- Carries a heated capillary on top of a flow controller's gas block and seals its two ends to the gas.
- Datum: centre of the underside, mm.
- Gas block below: 2 mm taps at (±12, 0), each with a 3 × 1.5 O-ring in a 6.4 recess; M3 threads at (±12, ±9).
- Capillary: stainless 316L, 0.7 outside, 0.5 bore, legs at (±12, 0), centreline of its loop 28 above the underside. The joint must be gas-tight without filler or rubber.
- Above: a clamp 31 long and 12 thick in two halves, which close from front and back. M3 threads in their undersides at (4, 3) and (−4, −3).
- Room: x −19 to 26, y −12.4 to 12.6.
- Proof pressure 45 bar, so 145 N of lift at each tap. Silicon tetrachloride inside.
- 3,000 a year.

The capillary has to be welded in, so the base is the same 316L. It is milled, then lapped underneath for the two O-rings. Tube and base are passivated together after welding.

The tube holes are 0.75 mm for a 0.7 mm tube. Countersinks of 1.8 mm on top guide the ends in, and the laser works from the open underside.

At 34 × 24 mm the plate covers each O-ring recess with at least 1.8 mm of land. Four M3 clearance holes, one pair beside each seal, take the lift close to where it acts.

A cross slot, 31.1 mm wide and 1 mm deep, runs through from front to back. The clamp's halves slide in along it and are held lengthwise. It leaves a 5 mm floor. Two counterbores from below, 3.2 mm deep, sink the clamp's screw heads clear of the gas block.

CAD program (CadQuery, mm):

```python
"""Sensor base."""

import cadquery as cq

M3_CLEAR, HEAD_D, HEAD_SUNK = 3.4, 6, 3.2  # hole and counterbore of an M3 cap screw
TAP_SPAN = 24
BASE_L, BASE_W, BASE_T, BASE_FLOOR = 34, 24, 6, 5  # the clamp's halves slide in from both sides, in a cross slot
BASE_SCREWS = [(i * TAP_SPAN / 2, j * 9) for i in (-1, 1) for j in (-1, 1)]  # a pair beside each seal
TUBE_HOLE = 0.75
TUBE_LEAD = 1.8
CLAMP_L = 31
CLAMP_T = 6
FOOT_X = 4
CLAMP_FEET = [(i * FOOT_X, i * CLAMP_T / 2) for i in (1, -1)]
PLAY = 0.1  # of the clamp in its slot, lengthwise

result = (
    cq.Workplane("XY")
    .box(BASE_L, BASE_W, BASE_T, centered=(True, True, False))
    .copyWorkplane(cq.Workplane("XY", origin=(0, 0, BASE_FLOOR)))
    .rect(CLAMP_L + PLAY, BASE_W)
    .cutBlind(BASE_T)
    .pushPoints([(-TAP_SPAN / 2, 0), (TAP_SPAN / 2, 0)])
    .cskHole(TUBE_HOLE, TUBE_LEAD, 90)
    .pushPoints(BASE_SCREWS + CLAMP_FEET)
    .hole(M3_CLEAR)
    .copyWorkplane(cq.Workplane("XY"))
    .pushPoints(CLAMP_FEET)
    .circle(HEAD_D / 2)
    .cutBlind(HEAD_SUNK)
)
```
